A crawler sucks dust through a slot in its belly, 10 mm above the duct floor. Without a barrier, air would come in from all sides and miss the dust ahead. Design that barrier.

Datum: centreline x 0, y astern. The slot is 70 mm across, from y 56 to 78. The track rollers begin at x 50.5 on each side and must stay clear. The machine drives forward over dust and over sheet seams 4 mm high, and also backs up over them.

Four M3 screws pass up through the belly at x ±39, y 54 and 80. They also carry a steel clamp plate that presses the barrier against the belly. Air up to 30 °C, dust, some wash water. 200 a year; there is money for one small, simple tool.

Air should come only from ahead, so the skirt is a U: closed at both sides and behind, open at the front. It has to fold over seams in both directions, which calls for rubber. EPDM stands dust and water.

It spans 100 mm, just inside the rollers, from y 48 to 93. A flat foot 2 mm thick and 15 mm wide lies against the belly; its inner edge reaches exactly to the slot's edge at x ±35 and y 78. Four 3.4 mm holes take the screws.

The lip hangs from the foot's outer edge to 9.5 mm below the belly, so 0.5 mm is left above the duct floor and it doesn't drag on a flat one. It is 2 mm thick at the root and about 1.2 mm at the tip, measured level. This 3° taper lets it out of the mould. The flat top is the mould's parting face.

A 4 mm seam overlaps the lip by 3.5 mm. The rear lip folds over it, but upright side lips would meet it end-on and could only buckle sideways, and outward the turning rollers are 0.5 mm away. So both side lips lean 20° inward from the root. Their tips stand 3.6 mm from the rollers and fold away from them. A slit at each rear corner lets sides and rear fold separately. Both ends of each side lip are cut back at 45° over the lowest 5 mm, so that a seam slides under them whether the machine drives forward or backs up. The rear lip's ends have the same cut, to leave the folding sides room. Each rear corner so has a gap of about 25 mm², little beside the open front, which is 70 × 10 = 700 mm² between the foot's two sides alone.

All three lips are straight, and so are their slots in the mould; for the sides the block is tilted 20° under the cutter. Rubber this thin still peels out of the mould.

The clamp plate is 1.5 mm thick and ends 0.5 mm inside the lips' roots. The leaning sides would pass its lower edge by only 0.1 mm, so its designer is asked to set its two outer sides back by 1 mm.

The part in OpenSCAD (millimetres):

```openscad
// Suction skirt.

$fn = 96;
eps = 0.01;

clearance_m3 = 3.4;
body_half = 44;
wall_t = 6;
wall_out = body_half + wall_t;
inlet_y = 67;
duct_screws = [for (x = [-39, 39], y = [-13, 13]) [x, inlet_y + y]];
// open only ahead, so the air sweeps all the floor between the tracks
skirt_front = 48;
skirt_rear = 93;
skirt_r = 2;
skirt_foot = 15;
skirt_t = 2;
skirt_tip = 1.2;
skirt_h = 9.5;
// the side lips' tips stand 2.7 further in, a lean of 20 degrees, so that seams fold them away from the rollers
skirt_lean = 2.7;
skirt_cut = 5;
skirt_slit = 1;

side_l = skirt_rear - skirt_t - skirt_slit - skirt_front;  // the slits part the side lips from the rear one

// The skirt's outline, moved in by inset.
module skirt_outline(inset) {
    r = max(skirt_r - inset, 2);
    half = wall_out - inset;
    translate([-half + r, r - inset])
        offset(r = r)
            square([2 * (half - r), skirt_rear - 2 * r]);
}

// The U between two distances from the skirt's outside.
module skirt_band(inside_from, inside_to) {
    difference() {
        skirt_outline(inside_from);
        skirt_outline(inside_to);
        translate([-2 * wall_out, skirt_front - skirt_rear])
            square([4 * wall_out, skirt_rear]);
    }
}

// A straight lip along x with its outer edge on y = 0; its tip leans toward -y,
// and both ends are cut back at 45 degrees to slide over seams.
module skirt_lip(length, lean = 0) {
    slim = (skirt_t - skirt_tip) / 2;
    cut = skirt_cut * sqrt(2);
    difference() {
        rotate([90, 0, 90])
            linear_extrude(length, center = true)
                polygon([
                    [-skirt_t, -skirt_t / 2],  // the root reaches into the band
                    [-skirt_t, -skirt_t],
                    [slim - skirt_t - lean, -skirt_h],
                    [-slim - lean, -skirt_h],
                    [0, -skirt_t],
                    [0, -skirt_t / 2]
                ]);
        for (x = [-length / 2, length / 2])
            translate([x, 0, -skirt_h])
                rotate([0, 45, 0])
                    cube([cut, 2 * skirt_foot, cut], center = true);
    }
}

difference() {
    union() {
        translate([0, 0, -skirt_t])
            linear_extrude(skirt_t)
                skirt_band(0, skirt_foot);
        translate([0, skirt_rear, 0])
            skirt_lip(2 * (wall_out - skirt_t - skirt_slit));
        for (s = [1, -1])
            translate([s * wall_out, skirt_front + side_l / 2, 0])
                rotate([0, 0, -90 * s])
                    skirt_lip(side_l, skirt_lean);
    }
    for (p = duct_screws)
        translate([p[0], p[1], -skirt_t - eps])
            cylinder(d = clearance_m3, h = skirt_t + 2 * eps);
}
```
